Please design the upper arm of a laboratory robot, 300 a year. Datum: shoulder axis, on the face that runs 2 mm from the tower; z goes into the arm, y to the elbow axis at 260.

- Shoulder hub: Ø49 flange entering 1.5, six M4 on Ø22, Ø2 dowel at y 17.5, cable through the centre. An angle reader looks out at y 43.
- Elbow: bearing 41 outside × 8 wide, then a Ø60 spacer and reducer ring with eight M3 on Ø54. Its output leaves through the datum face. There a code ring, Ø66 outside, sits round a Ø50 boss, 1.5 high with one flat.
- Elbow motor plate: z 34.5, four M3 at 64 × 30 about y 3.1.
- Board: four M2.5 at 38 × 56 about y 172.
- Cover: meets the arm at z 38.5, M3 at y 58 and 213. Two 100 mm standoffs hold the far end of its motor housing: M3 at x ±19, y -33, z 37.
- Cables: five clips, M4, at x/y/z -28/61/13.3, -15/132/7, -24/213/36.5, 21/100/28.5 and 21/122/17.5. A cable guard over the shoulder hub's screws, M2.5 at x/y 21.1/7.7 and -21.1/-7.7.
- Side toward -x: two Ø10 press-in plugs at y 165.5 and 240.3, z 23.

The tower's top is R50 and the forearm's end R36; follow both. Emergency braking puts 40 N m on the shoulder end and 24 on the elbow end. Indoor use, wiped clean.

The arm has to hold two joints parallel and carry a motor, a belt and a board, so I make it a tray: closed toward the tower, open toward the cover. Milling it from solid would start from a 3.7 kg billet. An investment casting in A356 brings the walls and posts along.

Stress doesn't set the 3 mm walls. At mid-length the two sides, 35.5 deep and 83 apart, see 40,000 × 43/(2 × 3 × 35.5 × 41.5²) = 5 MPa. Casting sets them.

The closed face is milled first and is the datum for both joints. A 7 mm pad takes the shoulder hub in a register 1.5 deep. At the elbow a barrel leaves at least 4.5 mm round the Ø60 seat. The eight M3 threads there lie deep beside the wall, so they are tapped through from the closed face. Motor, board, cover, housing standoffs and cable clips stand on tapped cast posts; those for motor, board and standoffs are also faced.

CAD program (build123d, mm):

```python
"""Upper arm."""

import math
from dataclasses import dataclass
from build123d import *

UPPER_L = 260
SHOULDER_R = 50
ELBOW_R = 36
THREAD_PITCH = {1.6: 0.35, 2: 0.4, 2.5: 0.45, 3: 0.5, 4: 0.7, 5: 0.8}
CLEARANCE = {1.6: 1.8, 2: 2.4, 2.5: 2.9, 3: 3.4, 4: 4.5, 5: 5.5}
SLIP = 0.03
NIP = 0.02  # shims, picked to each bearing's measured width, make it stand this far proud of its seat, so that screws clamp it
LEAD_IN = 0.4
DRILL_POINT = 0.3  # height of a 118 degree point, in diameters
WALL, EDGE_R, CORNER_R = 3, 3, 1.5
UPPER_T = 38.5
UPPER_SCREWS = [(0, 58), (0, 213)]
COVER_TAP, COVER_POST_R = 8, 5
PAD_H, RECESS = 7, 1.5  # pad and register for the hub of the joint before
MOTOR_POST_R, MOTOR_TAP = 3.8, 8
BOARD_POST_R, BOARD_POST_H, BOARD_TAP = 3, 8, 5.2
UPPER_BOARD_Y = 172
UPPER_CLIPS = ((-28, 61, 13.3, 0), (-15, 132, 7, 215), (-24, 213, 36.5, 0), (21, 100, 28.5, 0), (21, 122, 17.5, 0))  # bus in (two), bus out, motor lead, reader lead
CLIP_POST_R, CLIP_TAP = 4.5, 7.5
UPPER_PLUGS, UPPER_PLUG_Z = (163, 238), 23
PLUG_SHANK = 10
PLUG_HOLE_DEPTH = 5.5
COVER_H = 6
HOUSING_H = 104.5
HOUSING_SCREWS, HOUSING_STANDOFF_L, STANDOFF_TAP = ((-19, -33), (19, -33)), 100, 7  # they hold the housing's far end
HOUSING_POST_H = UPPER_T + HOUSING_H - COVER_H - HOUSING_STANDOFF_L
PILOT_H = 1.5
PILOT_FLAT = 1
BEARING_Z = 0.5
ROLLER_SHIM_T = 0.2
BEARING_FLOOR = BEARING_Z - ROLLER_SHIM_T + NIP
LID_T = 1.8
TUBE_BORE = 7.6
ARM_Z = (32.3, 36)
GUARD_A = 20
GUARD_EARS = [(x, 0) for x in (-22.5, 22.5)]
DOWEL_D = 2
CODE_W = 8
READER_SCREWS = 8
READER_WINDOW = 9
READER_W = 10
READER_SEAT = 6
READER_PAD_W = 25
BELT_PITCH = 3
BELT_MID = 8
MOTOR_TEETH, JOINT_TEETH = 18, 36
SLIDE_IN, SLIDE_OUT = 6.5, 1.5  # of a motor from where its belt is taut; 5.4 inward let the belt drop over a flange
SLOT_SHIFT = (SLIDE_IN - SLIDE_OUT) / 2


def pitch_radius(teeth):
    return teeth * BELT_PITCH / (2 * math.pi)


def circle_of(count, diameter, first=0):
    return [(diameter / 2 * math.cos(a), diameter / 2 * math.sin(a)) for a in (math.radians(first + 360 * k / count) for k in range(count))]


def corners_of(x, y, about=(0, 0)):
    return [(about[0] + i * x, about[1] + k * y) for i, k in ((-1, -1), (1, -1), (1, 1), (-1, 1))]


@dataclass(frozen=True)
class Plate:
    """A slotted motor plate."""

    w: float
    h: float
    t: float
    slots: tuple
    to_belt: float
    tapped: tuple = ()


@dataclass(frozen=True)
class Joint:
    """One size of pitch joint. z runs from the closed face of the link that carries it into that link."""

    end_r: float
    bearing: tuple  # crossed roller bearing: bore, outside, width
    spline_d: float
    spline_w: float
    spline_pcd: float
    spline_count: int
    spline_screw: float
    cup_d: float
    set_h: float  # of the strain wave set
    hub_pcd: float
    hub_m: float
    hub_tap: float  # depth of the hub's threads, about two diameters
    link_screw: float
    cup_screw: float
    o_ring: float
    ratio: int
    belt_teeth: int
    plate: Plate

    bearing_top = property(lambda j: BEARING_Z + j.bearing[2])
    lip_d = property(lambda j: j.bearing[1] - 5)
    flange_d = property(lambda j: j.lip_d - 1)
    step_d = property(lambda j: j.bearing[0] + 6)
    top = property(lambda j: j.bearing_top + j.set_h)
    spline_z = property(lambda j: j.top - j.spline_w)
    barrel_h = property(lambda j: j.spline_z + 3)
    spline_tap = property(lambda j: j.spline_screw - j.set_h - LID_T + 0.8)
    spline_holes = property(lambda j: circle_of(j.spline_count, j.spline_pcd))
    link_holes = property(lambda j: circle_of(6, j.hub_pcd))
    cup_holes = property(lambda j: circle_of(6, j.hub_pcd, 30))
    dowel = property(lambda j: (0, j.bearing[0] / 2 + 2.5))
    code_r = property(lambda j: j.end_r - EDGE_R - CODE_W / 2)
    pilot_r = property(lambda j: j.code_r - CODE_W / 2)
    belt_z = property(lambda j: j.top + BELT_MID)

    @property
    def centres(self):
        """Distance between the pulleys at which the belt is taut."""
        straight = (self.belt_teeth - (MOTOR_TEETH + JOINT_TEETH) / 2) * BELT_PITCH / 2
        return (straight + math.sqrt(straight**2 - 2 * (pitch_radius(JOINT_TEETH) - pitch_radius(MOTOR_TEETH)) ** 2)) / 2


MOTOR_PLATE = Plate(76, 50, 3, (32, 15), 5.5)
SHOULDER = Joint(SHOULDER_R, (30, 55, 10), 70, 6, 62, 12, 22, 50.8, 14, 22, 4, 8.2, 14, 10, 54, 80, 130, MOTOR_PLATE)
ELBOW = Joint(ELBOW_R, (25, 41, 8), 60, 5, 54, 8, 20, 43.2, 12.5, 18, 3, 6, 12, 8, 46, 80, 200, MOTOR_PLATE)
ELBOW_MOTOR_Y = UPPER_L - ELBOW.centres
ELBOW_POST_H = ELBOW.belt_z + MOTOR_PLATE.to_belt
BOARD_HOLES = corners_of(28, 19)
DOWN, UP = (Align.CENTER, Align.CENTER, Align.MAX), (Align.CENTER, Align.CENTER, Align.MIN)


def level(z):
    return Plane.XY.offset(z)


def underside(z):
    """A face at z that looks down; its y is the piece's y, its x is reversed."""
    return Plane(origin=(0, 0, z), x_dir=(-1, 0, 0), z_dir=(0, 0, -1))


def carried(frame, at):
    """Where a point of a frame's plane lies."""
    return tuple((frame * Pos(*at)).position)[:2]


def holes(face, points, d, depth, pointed=False):
    with Locations(face), Locations(*points):
        Cylinder(d / 2, depth, align=DOWN, mode=Mode.SUBTRACT)
        if pointed:
            with Locations((0, 0, -depth)):
                Cone(0, d / 2, DRILL_POINT * d, align=DOWN, mode=Mode.SUBTRACT)


def tapped(face, points, m, depth):
    """Blind threads, drilled two pitches deeper."""
    holes(face, points, m, depth)
    holes(face, points, m - THREAD_PITCH[m], depth + 2 * THREAD_PITCH[m], pointed=True)


def seat(face, d, depth, at=(0, 0)):
    """A bore with its lead-in."""
    holes(face, [at], d, depth)
    with Locations(face), Locations(at):
        Cone(d / 2, d / 2 + LEAD_IN, LEAD_IN, align=DOWN, mode=Mode.SUBTRACT)


def posts(points, r, top, floor=WALL):
    with Locations(level(floor)), Locations(*points):
        Cylinder(r, top - floor, align=UP)
        Cone(r + 1, r, 1, align=UP)


def block(x, y, z, mode=Mode.ADD):
    with Locations((sum(x) / 2, sum(y) / 2, sum(z) / 2)):
        Box(abs(x[1] - x[0]), abs(y[1] - y[0]), abs(z[1] - z[0]), mode=mode)


def link_outline(r1, r2, length):
    lean = math.asin((r1 - r2) / length)
    a, b = (r1 * math.cos(lean), r1 * math.sin(lean)), (r2 * math.cos(lean), length + r2 * math.sin(lean))
    with BuildSketch() as outline:
        with BuildLine():
            Line(a, b)
            ThreePointArc(b, (0, length + r2), (-b[0], b[1]))
            Line((-b[0], b[1]), (-a[0], a[1]))
            ThreePointArc((-a[0], a[1]), (0, -r1), a)
        make_face()
    return outline.sketch


def link_side(r1, r2, length, side, along, z):
    """The narrow face of a link at a station along it, looking outward."""
    lean = math.asin((r1 - r2) / length)
    out = Vector(side * math.cos(lean), math.sin(lean), 0)
    return Plane(origin=out * r1 + Vector(-side * math.sin(lean), math.cos(lean), 0) * along + Vector(0, 0, z), x_dir=(0, 0, 1), z_dir=out)


def disc(d, y=0):
    with BuildSketch() as outline, Locations((0, y)):
        Circle(d / 2)
    return outline.sketch


def prism(outline, z0, z1, rounded=0, at_top=False, taper=0, skip_foot=False):
    """An outline drawn from z0 to z1, with the edge of one end rounded."""
    with BuildPart() as body:
        extrude(level(z0) * outline, z1 - z0, dir=(0, 0, 1), taper=taper)
        if rounded:
            rim = body.edges().group_by(Axis.Z)[-1 if at_top else 0]
            fillet(rim.sort_by(Axis.Y)[1:] if skip_foot else rim, rounded)
    return body.part


def pilot_outline(j, y=0, grown=0):
    with BuildSketch() as outline:
        with Locations((0, y)):
            Circle(j.pilot_r + grown)
        with Locations((0, y - j.pilot_r - grown + PILOT_FLAT)):
            Rectangle(2 * j.pilot_r, 2 * PILOT_FLAT, align=(Align.CENTER, Align.MAX), mode=Mode.SUBTRACT)
    return outline.sketch


def joint_seats(j, y, stock):
    """The code ring's boss, the seats of the circular spline and of the output bearing, and the way out for the hub."""
    add(prism(pilot_outline(j, y, stock), -PILOT_H - stock, 0))
    for d, floor, top in ((j.spline_d, j.bearing_top, j.barrel_h), (j.bearing[1], BEARING_FLOOR, j.bearing_top)):
        if stock:
            add(prism(disc(d - 2 * stock, y), floor + stock, top + stock, stock), mode=Mode.SUBTRACT)
        else:
            seat(level(top), d, top - floor, (0, y))
    holes(level(j.bearing_top), [(0, y)], j.lip_d - 2 * stock, j.bearing_top + PILOT_H + stock)


def board_posts(y):
    return [(py, y + px) for px, py in BOARD_HOLES]


def motor_posts(j, y):
    return corners_of(*j.plate.slots, (0, y + SLOT_SHIFT))


def reader_holes(j):
    return [(x, j.code_r) for x in (-READER_SCREWS, READER_SCREWS)]


def pad_outline(j):
    """The pad that takes the screws of a hub, and the code reader beside it."""
    with BuildSketch() as pad:
        Circle(j.flange_d / 2 + 3)
        RectangleRounded(READER_PAD_W, j.code_r + READER_W / 2 + 2, 4, align=(Align.CENTER, Align.MIN))
    return pad.sketch


def reader_step(j):
    """Where the pad steps down to the reader's seat."""
    return j.code_r - READER_W / 2 - 1


def hub_register(j):
    """Register, screw holes, dowel hole, cable way and the reader's seat for the joint before this link."""
    pad = level(PAD_H)
    seat(underside(0), j.flange_d, RECESS)
    holes(pad, j.link_holes, CLEARANCE[j.hub_m], PAD_H)
    holes(pad, [j.dowel], DOWEL_D + SLIP, PAD_H)
    seat(pad, TUBE_BORE, PAD_H)
    block((-READER_PAD_W / 2, READER_PAD_W / 2), (reader_step(j), j.code_r + READER_W / 2 + 2), (READER_SEAT, PAD_H), Mode.SUBTRACT)
    holes(pad, [(0, j.code_r)], READER_WINDOW, PAD_H)
    holes(pad, reader_holes(j), 2.5, PAD_H)


@dataclass(frozen=True)
class Link:
    """A cast arm link: it hangs on the hub of one joint, and carries the next with its motor and board."""

    before: Joint
    joint: Joint
    length: float
    depth: float
    screws: tuple
    motor_y: float
    motor_post_h: float
    board_y: float
    clips: tuple
    plug_side: int
    plug_stations: tuple
    plug_z: float
    housing_posts: tuple = ()
    arm_posts: tuple = ()
    guard_holes: tuple = ()

    def outline(self, inset=0):
        return link_outline(self.before.end_r - inset, self.joint.end_r - inset, self.length)

    def side(self, way, along, z):
        return link_side(self.before.end_r, self.joint.end_r, self.length, way, along, z)

    plugs = property(lambda k: [k.side(k.plug_side, s, k.plug_z) for s in k.plug_stations])
    spline_holes = property(lambda k: [(x, k.length + y) for x, y in k.joint.spline_holes])
    barrel_r = property(lambda k: k.joint.end_r - 1.5)


GUARD_HOLES = tuple(carried(Rot(0, 0, GUARD_A), ear) for ear in GUARD_EARS)
UPPER_ARM = Link(SHOULDER, ELBOW, UPPER_L, UPPER_T, tuple(UPPER_SCREWS), ELBOW_MOTOR_Y, ELBOW_POST_H, UPPER_BOARD_Y, UPPER_CLIPS, -1, UPPER_PLUGS, UPPER_PLUG_Z, HOUSING_SCREWS, guard_holes=GUARD_HOLES)


def link_casting(k, stock=0):
    with BuildSketch() as tray:
        add(k.outline(WALL))
        with Locations((0, k.length)):
            Circle(k.barrel_r, mode=Mode.SUBTRACT)
        fillet(tray.vertices().group_by(Axis.Y)[-1], 3)
    with BuildPart() as link:
        add(prism(k.outline(), 0, k.depth, EDGE_R))
        add(prism(tray.sketch, WALL, k.depth, CORNER_R), mode=Mode.SUBTRACT)
        add(prism(k.outline(WALL), k.joint.barrel_h, k.depth, 0.8), mode=Mode.SUBTRACT)
        if stock:  # the closed face is the datum of both joints
            add(prism(k.outline(EDGE_R), -stock, 0))
        joint_seats(k.joint, k.length, stock)
        add(prism(pad_outline(k.before), WALL, PAD_H + stock))
        fillet([e for e in link.edges().filter_by_position(Axis.Z, WALL - 0.01, WALL + 0.01) if pad_outline(k.before).face().is_inside(e @ 0.5 - Vector(0, 0, WALL), 0.01)], 1)
        posts(k.screws, COVER_POST_R, k.depth)
        posts(motor_posts(k.joint, k.motor_y), MOTOR_POST_R, k.motor_post_h + stock)
        posts(board_posts(k.board_y), BOARD_POST_R, BOARD_POST_H + stock)
        for x, y, height, turn in k.clips:
            posts([(x, y)], CLIP_POST_R, height)
        for x, y in k.arm_posts:  # with a web to the wall
            posts([(x, y)], MOTOR_POST_R, ARM_Z[0] + stock)
            block((x, x - MOTOR_POST_R - WALL), (y - WALL / 2, y + WALL / 2), (WALL - 1, k.depth - COVER_H))
        if k.housing_posts:
            posts(k.housing_posts, MOTOR_POST_R, HOUSING_POST_H + stock)
    return link.part


k = UPPER_ARM

with BuildPart() as link:
    add(link_casting(k))
    hub_register(k.before)
    if k.joint is ELBOW:  # these lie deep beside the wall, so they are tapped through from the closed face, where the code ring covers them
        holes(underside(0), k.spline_holes, 3, k.joint.bearing_top)
    else:
        tapped(level(k.joint.bearing_top), k.spline_holes, 3, k.joint.spline_tap)
    tapped(level(k.depth), k.screws, 3, COVER_TAP)
    tapped(level(k.motor_post_h), motor_posts(k.joint, k.motor_y), 3, MOTOR_TAP)
    tapped(level(BOARD_POST_H), board_posts(k.board_y), 2.5, BOARD_TAP)
    for x, y, height, turn in k.clips:  # the low one in the upper arm runs through, and its screw shows
        tapped(level(height), [(x, y)], 4, CLIP_TAP)
    if k.housing_posts:
        tapped(level(HOUSING_POST_H), k.housing_posts, 3, STANDOFF_TAP)
    if k.arm_posts:
        tapped(level(ARM_Z[0]), k.arm_posts, 3, MOTOR_TAP)
    if k.guard_holes:
        holes(level(PAD_H), k.guard_holes, 2.5, PAD_H)
    for face in k.plugs:
        holes(face, [(0, 0)], PLUG_SHANK, PLUG_HOLE_DEPTH, pointed=True)

result = link.part
```
